- Slides up and down in a lift housing and carries a gripper in front of it.
- Datum: middle of the housing's lower rear edge; x rearward, y right, z up, in mm.
- Guides: two 6 mm rods at x −41, y ±42, with bushes 8 across and 6 long. Base and cap leave z 6 to 125.5; stroke 90.
- Screw at x −41, y 0. Its nut has a 10.2 barrel and M3 holes 16 apart.
- Front wall: x −55 to −53, slots at y ±26 to ±53, z 7 to 110. Two steel hangers bolt on ahead of it, at y ±44.5.
- A 30 mm motor stands at x −20, y 21, on a plate that is 31.4 across round it, at z 18 to 20.
- Two limit switches at y −21.5 need a flag reaching x −12.
- A flat cable is clipped to the back and leaves by the left slot.
- Load: 24.5 N, 134 ahead of the rods, plus 12 N of gripper, about 36 ahead.
- 400 a year.

The load hangs far ahead of the rods, so the bushes should be as far apart as possible. Between base and cap there are 119.5 mm, and the stroke takes 90, so the rod bosses are 29.5 mm long. They also serve as end stops. The bush centres are then 23.5 mm apart, and each pair sees about 160 N across both rods.

Rod bores, nut bore and arms must agree, so the carriage is milled from one piece of 6061 aluminium, with all bores in one set-up. The body between the bosses is 10 mm thick, and its right side is waisted to pass the motor by about 1 mm. The tightest place is at the bottom of the stroke, where it passes the motor's plate by 0.36 mm.

Two arms, 11 mm high, reach through the slots and end 1 mm ahead of the wall, so the hangers clear it. They lie low on the bosses, which lets them use the slots' full height with 1 mm to spare at each end. A thin flag works both switches. The left back is flat for the cable's clip.

CAD program (FreeCAD, mm):

```python
"""Carriage."""

import FreeCAD as App
import Part
from FreeCAD import Vector
from math import sin, tan

END_T = 6
LIFT_H = 131.5
LIFT_SCREW_X = -41
LIFT_ROD_Y = 42
LIFT_DOWN, LIFT_UP = 63, 27
BOSS_Z = (END_T + LIFT_DOWN, LIFT_H - END_T - LIFT_UP)
CARRIAGE_Z, ARM_Z, FLAG_Z, FLAG_Y = (80, 90), (71, 82), (82, 86), (-23.5, -19.5)
BOSS_R = 6.5
LOOM_PAD_Z = 74
ARM_INNER_Y = LIFT_ROD_Y - BOSS_R - 0.2
ARM_Y, ARM_W, ARM_X = 44.5, 15, -56
HANGER_HOLE_Y = 3.75
BUSH = (6, 8, 6)
SLIDER_T = 10
WIDE_CLIP = (8, 8.4)
LOOM_Y = -30.7
CARRIAGE_CLIP_Z = 77.5
NUT_BARREL, NUT_HOLE_R = 10.2, 8
PCB = 1.6
POST_L = 8
PITCH = {2.5: 0.45, 3: 0.5}
FORWARD = Vector(-1, 0, 0)
BACK = Vector(1, 0, 0)
DOWN = Vector(0, 0, -1)
BOTH = (-1, 1)


def outline(*corners):
    """A face from corners (x, y) or (x, y, radius)."""
    points, ends = [Vector(c[0], c[1], 0) for c in corners], []
    for i, c in enumerate(corners):
        p, r = points[i], c[2] if len(c) > 2 else 0
        if not r:
            ends.append((p,))
            continue
        a = (points[i - 1] - p).normalize()
        b = (points[(i + 1) % len(points)] - p).normalize()
        half = a.getAngle(b) / 2
        middle = (a + b).normalize()
        ends.append((p + a * (r / tan(half)), p + middle * (r / sin(half) - r), p + b * (r / tan(half))))
    edges = []
    for this, after in zip(ends, ends[1:] + ends[:1]):
        if len(this) == 3:
            edges.append(Part.Arc(*this).toShape())
        if (after[0] - this[-1]).Length > 1e-6:
            edges.append(Part.LineSegment(this[-1], after[0]).toShape())
    return Part.Face(Part.Wire(edges))


def pad(corners, low, high):
    """Extrudes an outline from z = low to z = high."""
    face = outline(*corners)
    face.translate(Vector(0, 0, low))
    return face.extrude(Vector(0, 0, high - low))


def drill(points, way, d, depth, mouth=0):
    """Tools for flat-ended holes that run along way; mouth is the diameter of a 90 degree countersink."""
    tools = [Part.makeCylinder(d / 2, depth, p, way) for p in points]
    if mouth:
        tools += [Part.makeCone(mouth / 2, d / 2, (mouth - d) / 2, p, way) for p in points]
    return tools


def tap(points, way, size, depth):
    """Tools for blind tapped holes, with the core drilled two pitches deeper."""
    core, extra = size - PITCH[size], 2 * PITCH[size]
    tools = drill(points, way, size, depth)
    for p in points:
        tools.append(Part.makeCylinder(core / 2, extra, p + way * depth, way))
        tools.append(Part.makeCone(core / 2, 0, 0.3 * core, p + way * (depth + extra), way))
    return tools


LIFT_NUT = Vector(LIFT_SCREW_X, 0, CARRIAGE_Z[1])
LIFT_RODS = [Vector(LIFT_SCREW_X, s * LIFT_ROD_Y, BOSS_Z[1]) for s in BOTH]
HANGER_SCREWS = [Vector(ARM_X, s * ARM_Y + t * HANGER_HOLE_Y, sum(ARM_Z) / 2) for s in BOTH for t in BOTH]
NUT_SCREWS = [LIFT_NUT + Vector(0, s * NUT_HOLE_R, 0) for s in BOTH]
CARRIAGE_CLIP = Vector(LIFT_SCREW_X + BOSS_R, LOOM_Y + WIDE_CLIP[0], CARRIAGE_CLIP_Z)

x, y, r, blend = LIFT_SCREW_X, LIFT_ROD_Y, BOSS_R, 3.2
front, rear, waist, flag = x - r, x + r, x + 4.8, -POST_L - PCB - 2.5
near, far, inner = ARM_INNER_Y, ARM_Y + ARM_W / 2, LOOM_Y + WIDE_CLIP[0] + 4
end = [(rear, y + r, r), (front, y + r, r), (front, 14, 10), (x - 8, 6, 10)]
right = [(x + 8, 6, 8), (waist, 14, 8), (waist, 30, 20), (rear, 38, 20), *end]   # its waist clears the motor
left = [(x + 8, 6, 8), (rear, 14, 8), *end]                                      # its flat back takes the loom
arm = [(ARM_X, near), (rear, near, r), (rear, far, r), (ARM_X, far)]
root = [(ARM_X, near), (front, near, blend), (front, 30), (x, 30), (x, far), (ARM_X, far)]

body = pad(right + [(c[0], -c[1], c[2]) for c in left[::-1]], *CARRIAGE_Z)
pads = [pad([(x, FLAG_Y[0] - 4), (rear, FLAG_Y[0] - 4), (rear, FLAG_Y[0], blend), (flag, FLAG_Y[0], 1), (flag, FLAG_Y[1], 1),
             (rear, FLAG_Y[1], blend), (rear, FLAG_Y[1] + 4), (x, FLAG_Y[1] + 4)], *FLAG_Z)]   # works the limit switches
for corners, low in ((arm, ARM_Z[0]), (root, CARRIAGE_Z[0])):
    pads += [pad([(c[0], s * c[1], *c[2:]) for c in corners], low, ARM_Z[1]) for s in BOTH]
# the loom is clipped to the back of this pad, and passes under it beside the left arm
pads.append(pad([(ARM_X, -y), (rear, -y), (rear, inner, 1), (front, inner, 1), (front, -near, blend), (ARM_X, -near)],
                LOOM_PAD_Z, CARRIAGE_Z[0]))
# the bosses stand out below the arms and above the body
for low, high in ((BOSS_Z[0], ARM_Z[0]), (CARRIAGE_Z[1], BOSS_Z[1])):
    pads += [Part.makeCylinder(r, high - low, Vector(x, s * y, low)) for s in BOTH]
carriage = body.fuse(pads).removeSplitter()

holes = drill(LIFT_RODS, DOWN, BUSH[1], BOSS_Z[1] - BOSS_Z[0], mouth=BUSH[1] + 0.6)
holes += drill([LIFT_NUT], DOWN, NUT_BARREL + 0.1, SLIDER_T, mouth=NUT_BARREL + 0.7)
holes += drill(NUT_SCREWS, DOWN, 3, SLIDER_T)
holes += tap(HANGER_SCREWS, BACK, 3, 6)
holes += tap([CARRIAGE_CLIP], FORWARD, 2.5, 5)
carriage = carriage.cut(holes).removeSplitter()

result = carriage
Part.show(result)
```
